- Sits at each front corner of a rack computer: it fixes the unit to the rack post and spaces a handle off the front panel, with room for fingertips behind it.
- Datum, in mm: panel's face z = 0, with x outward and y upward from the handle's centre.
- Handle: a loop of 6 mm rod, 28 x 60 on its centre line, its back at z = 20.7. Two M3 screws come from behind the panel at (0, ±30) and pull it on, with up to 200 N on the handle.
- Two more M3 screws from behind, at (7.5, ±18), enter 4.8 deep.
- Rack post: M6 holes at x = 29.55, y = ±22.2. The unit must end at x = 38.3.
- Room on the panel: up to y = 37; its lower corner is cut away below y = -33.
- Rails carry the weight.
- 20,000 a year, left and right together; tooling money is short.

At 20,000 a year a die-casting pays, and making the piece the same above and below its middle lets one mould serve both corners: the left one is turned half round. The alloy is A380, powder coated.

The body is a cup of 34 x 66 mm, 20.7 mm high, with a 3 mm floor. Its 17.7 mm deep pocket gives the fingertips room. The walls run from 1.6 mm at the rim to 2.6 mm at the floor, because both faces have draft.

Two tall bosses carry the handle, with 3.4 mm holes right through. The pull therefore goes through the screws to the panel, and the casting is only pressed. Two lower bosses, 8.5 mm high, hold blind M3 threads 5.6 mm deep.

The ear is 3 mm thick and 62 mm high. Its 10.3 x 7 mm slots leave sideways play for M6 screws. They have that size at the post and widen forward by 3 degrees, so that the casting leaves the mould.

CAD program (OpenSCAD, mm):

```openscad
// Corner bracket. A die-cast finger pocket with a rack ear; the handle's screws pass through the two tall bosses.

$fn = 96;
eps = 0.01;
arc_steps = 12;

RACK_W = 482.6;
RACK_HOLES_X = 465.1;
RACK_HOLES_Z = 44.45;
RACK_SLOT = [10.3, 7];
EAR_H = 62;
EAR_T = 3;
SLOT_DRAFT = 3;  // the cast slots have the rack's size at the post and widen toward the front
SLEEVE_L = 20.7;
SLEEVE_WALL = 2;
// on the rod's centre line
LOOP_X = 203;
LOOP_W = 28;
LOOP_H = 60;
LOOP_R = 7;
ROD = 6;
LOOP_SCREWS = [[0, LOOP_H / 2], [0, -LOOP_H / 2]];
LOOP_HOLE = 3.4;
// close to the panel's side flange
EAR_SCREWS = [[7.5, -18], [7.5, 18]];
EAR_BOSS = 8.5;
EAR_TAP = 5.6;
EAR_DRILL = 6.4;

drilled = true;

width = LOOP_W + ROD;
height = LOOP_H + ROD;
radius = LOOP_R + ROD / 2;
ear_w = RACK_W / 2 - LOOP_X;

// Places its children at the centres of a rounded rectangle's corners.
module corners(width, height, radius) {
    for (x = [-1, 1], y = [-1, 1])
        translate([x * (width / 2 - radius), y * (height / 2 - radius), 0])
            children();
}

module rounded_rect(width, height, radius, depth, taper) {
    hull()
        corners(width, height, radius)
            cylinder(h = depth, r1 = radius, r2 = radius - depth * tan(taper));
}

// Holes that reach to both sides of the XY plane.
module holes(places, diameter, depth = 6) {
    for (p = places)
        translate(p)
            cylinder(h = 2 * depth, d = diameter, center = true);
}

// Fillet between the floor at EAR_T and a drafted wall that has this radius at z = 0.
function foot(radius, taper, fillet) =
    let (r = radius - (EAR_T + fillet) * tan(taper) + fillet / cos(taper))
    [for (i = [0 : arc_steps])
        let (a = 270 - i * (90 - taper) / arc_steps)
        [r + fillet * cos(a), EAR_T + fillet + fillet * sin(a)]];

// A slot along x with the given half profile, [distance from the centre line, z].
module profiled_slot(length, profile) {
    for (x = [-length / 2, length / 2])
        translate([x, 0, 0])
            rotate_extrude()
                polygon(profile);
    translate([-length / 2, 0, 0])
        rotate([90, 0, 90])
            linear_extrude(length) {
                polygon(profile);
                mirror([1, 0])
                    polygon(profile);
            }
}

module ear() {
    fillet = 0.6;
    arc = foot(radius, 1, fillet);
    intersection() {
        translate([ear_w / 2, 0, 0])
            rounded_rect(ear_w, EAR_H, 2, EAR_T + fillet, taper = 2);
        union() {
            translate([-1, -EAR_H / 2 - 1, -1])
                cube([ear_w + 2, EAR_H + 2, EAR_T + 1]);
            // the corner between the ear's front and the sleeve
            translate([width / 2 - radius, 0, 0])
                rotate([0, 0, 90])
                    profiled_slot(height - 2 * radius,
                                  concat([[0, 0]], arc, [[0, arc[arc_steps][1]]]));
        }
    }
}

// the pocket narrows toward its rounded floor
module pocket() {
    taper = 2;
    fillet = 1;
    r = radius - SLEEVE_WALL;
    r_arc = r - (SLEEVE_L - EAR_T - fillet) * tan(taper) - fillet / cos(taper);
    arc = [for (i = [0 : arc_steps])
        let (a = -90 + i * (90 - taper) / arc_steps)
        [r_arc + fillet * cos(a), EAR_T + fillet + fillet * sin(a)]];
    hull()
        corners(width - 2 * SLEEVE_WALL, height - 2 * SLEEVE_WALL, r)
            rotate_extrude()
                polygon(concat(
                    [[0, EAR_T]],
                    arc,
                    [[r + eps * tan(taper), SLEEVE_L + eps], [0, SLEEVE_L + eps]]
                ));
}

// the bosses stand on the floor, with a fillet around their feet
module bosses() {
    taper = 2;
    r = 6.6 / 2;
    for (p = EAR_SCREWS)
        translate([p[0] + 2.5, p[1], 0])
            profiled_slot(5, concat(
                [[0, 0]],
                foot(r, taper, 1),
                [[r - EAR_BOSS * tan(taper), EAR_BOSS], [0, EAR_BOSS]]
            ));
}

module rack_slots() {
    for (y = [-RACK_HOLES_Z / 2, RACK_HOLES_Z / 2])
        translate([RACK_HOLES_X / 2 - LOOP_X, y, -eps])
            rounded_rect(RACK_SLOT[0], RACK_SLOT[1], RACK_SLOT[1] / 2,
                         EAR_T + 2 * eps, taper = -SLOT_DRAFT);
}

difference() {
    union() {
        difference() {
            union() {
                rounded_rect(width, height, radius, SLEEVE_L, taper = 1);
                ear();
            }
            pocket();
        }
        bosses();
        for (y = [-(LOOP_H - 1.2) / 2, (LOOP_H - 1.2) / 2])
            translate([0, y, 0])
                cylinder(h = SLEEVE_L, r1 = 3.5, r2 = 2.6);
    }
    if (drilled) {
        holes(LOOP_SCREWS, LOOP_HOLE, SLEEVE_L + eps);
        holes(EAR_SCREWS, 3, EAR_TAP);
        holes(EAR_SCREWS, 2.5, EAR_DRILL);
    }
    rack_slots();
}
```
